- Two of these stand at the bow of a 4 t amphibious vehicle. The crew lifts, lashes and tows by them.
- Each is joined to an upright steel bow plate, 8 thick, 245 from the centre plane and 1390 above the ground. The hull side's edge runs 21 outboard of that line.
- A shackle with a 28 mm pin goes through it. Pulls come from straight ahead to straight up, in the fore-and-aft plane.
- Design load 30 kN on each.
- Salt water.
- Two a year.

Thirty kilonewtons may pull ahead or upward, so the eye needs a sound ring round the pin and a tall root against bending.

It is a flat 16 mm plate of S355, laser-cut and welded on edge. The hole is 32, which lets a 28 pin in freely after painting. It lies 50 from the bow, in a round head of 40 radius. Across the hole that leaves (80 - 32) × 16 = 768 mm², or 39 MPa. The pin bears 30,000 / (28 × 16) = 67 MPa.

The head widens to a foot 130 tall. With an upward pull the root carries 30 kN × 50 = 1.5 kN m, which is 33 MPa in the plate. The long foot also gives the weld its length on a bow plate only 8 thick. At 16 thick it stays 13 clear of the hull side's edge, so both of its long seams can be reached.

CAD program (build123d, mm):

```python
"""Lifting eye."""

import functools
import math
from build123d import *

EYE_T = 16
EYE_R = 40
EYE_HOLE_D = 32
EYE_OUT = 50
EYE_FOOT = 130


def shape_of(points, plane=Plane.XY):
    """A sketch through corners (x, y), or (x, y, radius) where the corner is round."""
    with BuildSketch() as sketch:
        Polygon(*[p[:2] for p in points], align=None)
        for x, y, radius in (p for p in points if len(p) == 3):
            fillet(sketch.vertices().sort_by_distance((x, y, 0))[0], radius)
    return plane * sketch.sketch


@functools.cache
def make_lifting_eye():
    """x = 0 is welded to the bow."""
    with BuildPart() as eye:
        with BuildSketch():
            with Locations((EYE_OUT, 0)):
                Circle(EYE_R)
            add(shape_of([(0, -EYE_FOOT / 2), (EYE_OUT + EYE_R / 2, -EYE_R * math.cos(math.pi / 6)), (EYE_OUT + EYE_R / 2, EYE_R * math.cos(math.pi / 6)), (0, EYE_FOOT / 2)]))
            with Locations((EYE_OUT, 0)):
                Circle(EYE_HOLE_D / 2, mode=Mode.SUBTRACT)
        extrude(amount=EYE_T)
    return eye.part


result = make_lifting_eye()
```
